Please draw the conductor from a breaker terminal to a plug-in contact at the back of a 125 A drawer, first phase. 2,000 a year.

Coordinates: x from the drawer's middle, y back from the cabinet's front, z up from the bay's base. The terminal pad faces forward at y = 205, with an M6 thread at x = -120.9, z = 104. It sits in a recess 17.5 high that opens to the left and ends at x = -113.7. The contact's base, 15 wide and 25 high, stands on your rear face at y = 394, centred on x = -237.5, z = 45, and points to the rear. From y = 358 back, a plastic sleeve, 27 square inside and centred on the contact, takes your end through the drawer's earthed steel rear wall.

The drawer's earthed steel side is at x = -261.5. The second phase leaves the breaker 25 lower. Stay below 3 A/mm² along the run. It's live at 400 V whenever the drawer is in.

The recess allows 17.5 of height, so the link is 16 wide. At 4 thick that gives 125 / 64 = 1.95 A/mm².

The path goes left from the pad, back along the drawer's side, down by 59, and ends in a tab for the contact. Bending the drop would take extra folds. Instead it is cut into the flat blank as a step, at y = 294 to 310, and only two square folds remain. The step keeps the full 16 width, with rounded corners.

The run along the side stands 12 from the steel wall. The tab is 23 wide over its fold and enters the sleeve with 1.5 to spare on the tighter side. To the second phase there is only 25 - 16 = 9 of air near the breaker, so the link is coated with epoxy between its two laps. The contact is welded on by ultrasound first and both are silvered; the epoxy comes last, so heat and bath never touch it. A 6.6 hole takes the M6 screw.

The model, in FreeCAD:

```python
"""Low feeder line link L1, in the brief's coordinates. From the breaker's pad to the plug-in contact, here called the jaw, on its end tab.
Link and jaw are welded bare, by ultrasound; then they are silvered, and last the link is insulated between its laps."""

import math
import FreeCAD as App
import Part
from FreeCAD import Vector

POLE = 45
BUS_X = -192.5  # x of the second phase's contact
JAW_Z = 45
JAW_Y = 394
LINK_T, LINK_OFFSET, LINK_JOG_Y = 4, -10, 302
CASE_LENGTH, CASE_DEPTH, CASE_POLE, CASE_SCREW = 130, 70, 25, 6
PAD_T = 4
AXIS_X, AXIS_Z = -63, 79
PLATE_Y = 230


def outline(points, radii):
    """A face with square corners; radii maps the index of a corner to its radius."""
    corners = []
    for k, p in enumerate(points):
        r = radii.get(k, 0)
        a = (points[k - 1] - p).normalize()
        b = (points[(k + 1) % len(points)] - p).normalize()
        corners.append((p + a * r, p + (a + b) * (r * (1 - math.sqrt(0.5))), p + b * r))
    edges = []
    for k, (start, mid, end) in enumerate(corners):
        if k in radii:
            edges.append(Part.Arc(start, mid, end).toShape())
        edges.append(Part.LineSegment(end, corners[(k + 1) % len(corners)][0]).toShape())
    return Part.Face(Part.Wire(edges))


def strip(start, bend, end, t):
    """Section of sheet t thick along a centre line with one square bend, its inner radius one thickness."""
    a = (bend - start).normalize() * (t / 2)
    b = (end - bend).normalize() * (t / 2)
    points = [start + b, bend + b - a, end - a, end + a, bend + a - b, start - b]
    return outline(points, {1: t, 4: 2 * t})


side = -1
w = 16

pad = AXIS_X + side * 0.445 * CASE_LENGTH
y = PLATE_Y - (0.3 * CASE_DEPTH + PAD_T) - LINK_T / 2
z = AXIS_Z + CASE_POLE
leg, level = BUS_X - POLE + LINK_OFFSET, JAW_Z
before, after = LINK_JOG_Y - w / 2 - 4, LINK_JOG_Y + w / 2 + 4
first, second = (LINK_JOG_Y + w / 2, z + w / 2), (LINK_JOG_Y - w / 2, level - w / 2)
step = [(before, z - w / 2), (second[0], z - w / 2), second, (after, second[1]),
        (after, level + w / 2), (first[0], level + w / 2), first, (before, first[1])]

bottom = z - w / 2
pad_strip = strip(Vector(pad - side * (CASE_SCREW + 0.5), y, bottom), Vector(leg, y, bottom),
                  Vector(leg, before, bottom), LINK_T).extrude(Vector(0, 0, w))

jog = outline([Vector(leg - LINK_T / 2, v, h) for v, h in step], {1: 3, 2: 5, 5: 3, 6: 5})
jog = jog.extrude(Vector(LINK_T, 0, 0))

bottom = level - w / 2
jaw_strip = strip(Vector(leg, after, bottom), Vector(leg, JAW_Y - LINK_T / 2, bottom),
                  Vector(leg + 21, JAW_Y - LINK_T / 2, bottom), LINK_T).extrude(Vector(0, 0, w))

hole = Part.makeCylinder(6.6 / 2, 2 * LINK_T, Vector(pad, y - LINK_T, z), Vector(0, 1, 0))

link = pad_strip.multiFuse([jog, jaw_strip]).cut(hole).removeSplitter()

result = link
Part.show(result)
```
